This upright shaft carries a mulcher's blade rotor and runs at 1,700 rpm with 115 N m. Heights are from the rotor hub's lower face. The hub, bore 40 mm with a 12 mm key, reaches to 40. A seal for a 55 mm shaft runs from 41 to 51. Two 6308 bearings, 40 mm bore, sit at 52 to 75 and 141.8 to 164.8, with a loose spacer between their inner rings. A belt pulley, bore 38 mm with a 10 mm key, sits from 164.8 to 222.3. An M16 bolt with a washer at either end clamps hub and pulley. If a blade breaks off, a rotating side force of 15 kN acts 18 mm below the datum until the rotor stops. 120 are needed a year.

The lost blade decides the strength, not the torque. Its 15 kN acts 81.5 mm below the middle of the lower bearing: 1,220 N m on a 40 mm shaft is about 195 MPa. C45 stands that; mild steel would be near its limit. The 115 N m adds little.

I turn it from bar between chuck and tailstock. The one large step is a collar of 55 mm, 12 mm long. The seal runs on it, the hub is drawn up against its lower face, and the lower bearing rests on its upper one. Above it the shaft is 40.01 mm for both bearings, a light press fit, and then 37.97 mm for the pulley. The bearing seat stops 1 mm short of the pulley, so the pulley clamps the inner rings and not a shoulder.

Both ends lie 0.5 mm inside hub and pulley, so the washers bear on those. Each end is tapped M16, 34 mm deep, and two keyseats are milled.

The part in CadQuery (millimetres):

```python
"""Spindle, upright along z. z = 0 is the ground; the rotor hub's lower face, from which the brief gives its heights, is at DISC_Z = 108.2."""

import cadquery as cq

GRIP = 0.01
SLIP = 0.03
END_WASHER_T = 6
CUT_Z = 80
SPINDLE_BEARING = (40, 90, 23, 56)  # 6308, of clearance C3, as both its rings are pressed
SPINDLE_SEAL = (55, 90, 10)
BLADE_T = 8
BLADE_FLOAT = 0.2
BLADE_CRANK = 20
DISC_Z = CUT_Z + BLADE_CRANK + BLADE_T + BLADE_FLOAT
ROTOR_HUB_L = 40
COLLAR_D = SPINDLE_SEAL[0]
COLLAR_L = SPINDLE_SEAL[2] + 2
SPINDLE_TAP = 34
LOW_BEARING_Z = DISC_Z + ROTOR_HUB_L + COLLAR_L
TOP_BEARING_Z, PULLEY_SEAT_D = 250, 38
HUB_KEY, PULLEY_KEY = (12, 8, 36), (10, 8, 50)
GROOVE_PITCH = 19
PULLEY_W = 24
TWIN_W = PULLEY_W + GROOVE_PITCH
BLADE_BELT_Z = 315
PULLEY_FOOT_Z, PULLEY_TOP_Z = TOP_BEARING_Z + SPINDLE_BEARING[2], BLADE_BELT_Z + TWIN_W / 2
PULLEY_SINK_Z = PULLEY_TOP_Z - END_WASHER_T


def key_depth(key):
    return 5 if key[1] == 8 else 0.6 * key[1]


def shaft_keyway(d, key, middle):
    return (
        cq.Workplane("YZ", origin=(d / 2 - key_depth(key), 0, middle))
        .slot2D(key[2], key[0], 90)
        .extrude(key[1])
    )


SPINDLE_TOP_Z = PULLEY_SINK_Z - 0.5
HUB_KEY_Z, PULLEY_KEY_Z = DISC_Z + ROTOR_HUB_L / 2, (PULLEY_FOOT_Z + PULLEY_SINK_Z) / 2

foot = DISC_Z + 0.5
hub_r = (SPINDLE_BEARING[0] - SLIP) / 2
collar_r = COLLAR_D / 2
bearing_r = (SPINDLE_BEARING[0] + GRIP) / 2
pulley_r = (PULLEY_SEAT_D - SLIP) / 2

# the turned outline, with its 1 mm chamfers
spindle = (
    cq.Workplane("XZ")
    .polyline(
        [
            (0, foot),
            (hub_r - 1, foot),
            (hub_r, foot + 1),
            (hub_r, LOW_BEARING_Z - COLLAR_L),
            (collar_r - 1, LOW_BEARING_Z - COLLAR_L),
            (collar_r, LOW_BEARING_Z - COLLAR_L + 1),
            (collar_r, LOW_BEARING_Z),
            (bearing_r, LOW_BEARING_Z),
            (bearing_r, PULLEY_FOOT_Z - 1),
            (pulley_r, PULLEY_FOOT_Z - 1),
            (pulley_r, SPINDLE_TOP_Z - 1),
            (pulley_r - 1, SPINDLE_TOP_Z),
            (0, SPINDLE_TOP_Z),
        ]
    )
    .close()
    .revolve(360, (0, 0), (0, 1))
)

# tapped bores in both ends
spindle = spindle.cut(cq.Workplane("XY", origin=(0, 0, foot)).circle(16 / 2).extrude(SPINDLE_TAP))
spindle = spindle.cut(cq.Workplane("XY", origin=(0, 0, SPINDLE_TOP_Z)).circle(16 / 2).extrude(-SPINDLE_TAP))

spindle = spindle.cut(shaft_keyway(SPINDLE_BEARING[0], HUB_KEY, HUB_KEY_Z))
spindle = spindle.cut(shaft_keyway(PULLEY_SEAT_D, PULLEY_KEY, PULLEY_KEY_Z))

result = spindle
```
